- Carries a filler-wire guide beside a TIG torch, 86 mm above the weld pool.
- Torch: an insulated round body, 24 mm in diameter, with a shoulder 28 across below. The part rests on that shoulder.
- Wire guide: an upright 8 mm brass tube, 76 mm from the torch's axis. It must slide for height, turn for aim, and lock.
- The whole swivels round the torch to any angle and is then clamped by hand tools, without marking the torch.
- A few newtons from the wire's liner; radiant heat and spatter.
- Between shoulder and torch clamp, 66 mm is free.
- Yearly need: 60.

Two round things have to be gripped, one gently and one hard. For the torch I use a slit collar: bored 24.05 mm, 34 outside, with a 4 mm slit and one M4 screw across it. It closes evenly round the insulation, where a set screw would dent it. The two lugs are 7 mm thick, and the far one holds the thread.

The brass tube can bear a set screw. It slides in an 8.2 mm hole at the end of an 18 mm wide arm, and an M4 screw from the arm's tip locks height and aim together. The 12 mm of metal beyond the hole's centre gives that screw its thread.

Ten millimetres of 6061 is stiff enough for a few newtons, carries heat away and sheds most spatter. It is milled, bored and only then slit, as the bore would spring open otherwise. Fillets of 4.5 mm join arm and lugs to the collar.

The part in build123d (millimetres):

```python
"""Guide plate. A slit collar on the torch's insulated body, with an arm in which the wire guide is set for height and aim.

The origin is on the torch's axis at the shoulder, 86 above the weld pool, and z points up.
Only the heights in GUIDE_KNEE and GUIDE_END count from the pool.
"""

from build123d import *

X, Y, Z = Vector(1, 0, 0), Vector(0, 1, 0), Vector(0, 0, 1)
CUT = Mode.SUBTRACT


def pair(half, middle=0):
    return (middle - half, middle + half)


def spot(place, point):
    """A point of that frame, in the frame around it."""
    return (place * Pos(point)).position


CLEAR = {3: 3.4, 4: 4.5, 5: 5.5, 6: 6.6, 8: 9, 10: 11, 12: 13.5, 16: 17.5}
TORCH_D = 24
GUIDE_ANGLE = 65
WIRE_LINE = Rot(0, GUIDE_ANGLE, 0)
GUIDE_D = 8
GUIDE_RISE = 105
GUIDE_KNEE = spot(WIRE_LINE, Z * 84)
GUIDE_END = Vector(GUIDE_KNEE.X, 0, GUIDE_RISE)
GUIDE_PLATE_T, GUIDE_PLATE_W, GUIDE_COLLAR_D, GUIDE_BORE, GUIDE_SLIT = 10, 18, 34, TORCH_D + 0.05, 4
GUIDE_PLATE_X, GUIDE_PINCH = (-27, GUIDE_END.X + 12), Vector(-21.5, -GUIDE_PLATE_W / 2, GUIDE_PLATE_T / 2)


def block(xs, ys, zs, r=0, mode=Mode.ADD, on=Plane.XY):
    """A box between these spans; r rounds its upright edges."""
    with BuildSketch(on.offset(zs[0])) as outline:
        with Locations((sum(xs) / 2, sum(ys) / 2)):
            if r:
                RectangleRounded(xs[1] - xs[0], ys[1] - ys[0], r)
            else:
                Rectangle(xs[1] - xs[0], ys[1] - ys[0])
    extrude(outline.sketch, zs[1] - zs[0], dir=on.z_dir, mode=mode)


def rounds(points, way, d, length, mode=Mode.ADD):
    with Locations(*[Plane(p, z_dir=way).location for p in points]):
        Cylinder(d / 2, length, align=(Align.CENTER, Align.CENTER, Align.MIN), mode=mode)


def drilled(points, way, d, depth):
    rounds(points, way, d, depth, CUT)


def cones(points, way, d0, d1, depth):
    with Locations(*[Plane(p, z_dir=way).location for p in points]):
        Cone(d0 / 2, d1 / 2, depth, align=(Align.CENTER, Align.CENTER, Align.MIN), mode=CUT)


def seat(at, way, d, depth):
    """A fitting bore with a lead-in."""
    drilled([at], way, d, depth)
    cones([at], way, d + 1, d - 1, 1)


def guide_outline():
    with BuildSketch() as outline:
        Circle(GUIDE_COLLAR_D / 2)
        with Locations((GUIDE_PLATE_X[0], 0)):
            Rectangle(GUIDE_PLATE_X[1] - GUIDE_PLATE_X[0], GUIDE_PLATE_W, align=(Align.MIN, Align.CENTER))
        fillet(outline.vertices().filter_by_position(Axis.X, *pair(GUIDE_COLLAR_D / 2)), 4.5)
    return outline.sketch


zs = (0, GUIDE_PLATE_T)
with BuildPart() as part:
    extrude(guide_outline(), GUIDE_PLATE_T)
    seat(Vector(), Z, GUIDE_BORE, GUIDE_PLATE_T)
    drilled([X * GUIDE_END.X], Z, GUIDE_D + 0.2, GUIDE_PLATE_T)
    drilled([(GUIDE_END.X, 0, GUIDE_PLATE_T / 2)], X, 4, GUIDE_PLATE_W)
    drilled([GUIDE_PINCH], Y, CLEAR[4], GUIDE_PLATE_W / 2)
    drilled([GUIDE_PINCH], Y, 4, GUIDE_PLATE_W)
    block((GUIDE_PLATE_X[0], 0), pair(GUIDE_SLIT / 2), zs, mode=CUT)

result = part.part
```
